- Gives a removable hatch in a robot's sloping front something to seal on and screw into, and stiffens the skin round the opening.
- Datum: middle of the slope's lower edge; x across, y up the slope.
- Skin: 2 mm aluminium 5052. Its opening is a trapezium, 0.8 larger all round than the hatch.
- Hatch: half width 168 at y = 11, and 158 at y = 139; 2 mm thick, on a foam gasket 1 thick when squeezed.
- Twelve M4 screws from outside: x = 0, ±80.5, ±161 at y = 18; x = ±156 at y = 75; x = 0, ±75.5, ±151 at y = 132.
- Leave at least 280 x 95 clear, for hands and for parts that come out this way.
- Rain and splashes; opened for service. One per robot, 200 a year.

Twelve screws that are undone at every service need real threads, and the 2 mm skin can't give them. One ring of 5 mm plate behind the skin can: M4 gets seven turns in it, and no loose or pressed nuts are needed. It is 5052 like the skin, so that the two weld well, laser-cut in one piece and tapped in a jig.

Outside, the ring is 4 mm larger than the hatch. Of that, 3.2 mm lies behind the skin's edge for the weld.

Inside, it is 15 mm smaller than the hatch, which gives the gasket a land 15 wide with the screws near its middle. The clear opening is then 98 high and 286 wide at its narrow end.

Being flat and continuous, the ring also keeps the cut-out from drumming, and holds the gasket's seat in one plane.

The model, in CadQuery:

```python
"""Hatch frame."""

import cadquery as cq

HATCH_FOOT = (168, 11)
HATCH_TOP = (158, 139)
FRAME_T, FRAME_LAP, FRAME_W, HATCH_EDGE = 5, 4, 15, 7


def hatch_outline(grow=0):
    """The front hatch's trapezium on the slope, grown all round."""
    (x0, y0), (x1, y1) = HATCH_FOOT, HATCH_TOP
    corners = [(-x0 - grow, y0 - grow), (x0 + grow, y0 - grow), (x1 + grow, y1 + grow), (-x1 - grow, y1 + grow)]
    return cq.Sketch().polygon(corners + corners[:1]).vertices().fillet(max(4 + grow, 3)).reset()


def hatch_holes():
    rows = [(x - HATCH_EDGE, y + s * HATCH_EDGE) for (x, y), s in ((HATCH_FOOT, 1), (HATCH_TOP, -1))]
    middle = [(a + b) / 2 for a, b in zip(*rows)]
    return [(x * k / 2, y) for x, y in rows for k in range(-2, 3)] + [(s * middle[0], middle[1]) for s in (-1, 1)]


opening = cq.Workplane("XY").placeSketch(hatch_outline(-FRAME_W)).extrude(-FRAME_T)
holes = cq.Workplane("XY").pushPoints(hatch_holes()).circle(4 / 2).extrude(-FRAME_T)

ring = cq.Workplane("XY").placeSketch(hatch_outline(FRAME_LAP)).extrude(-FRAME_T).cut(opening).cut(holes)

result = ring
```
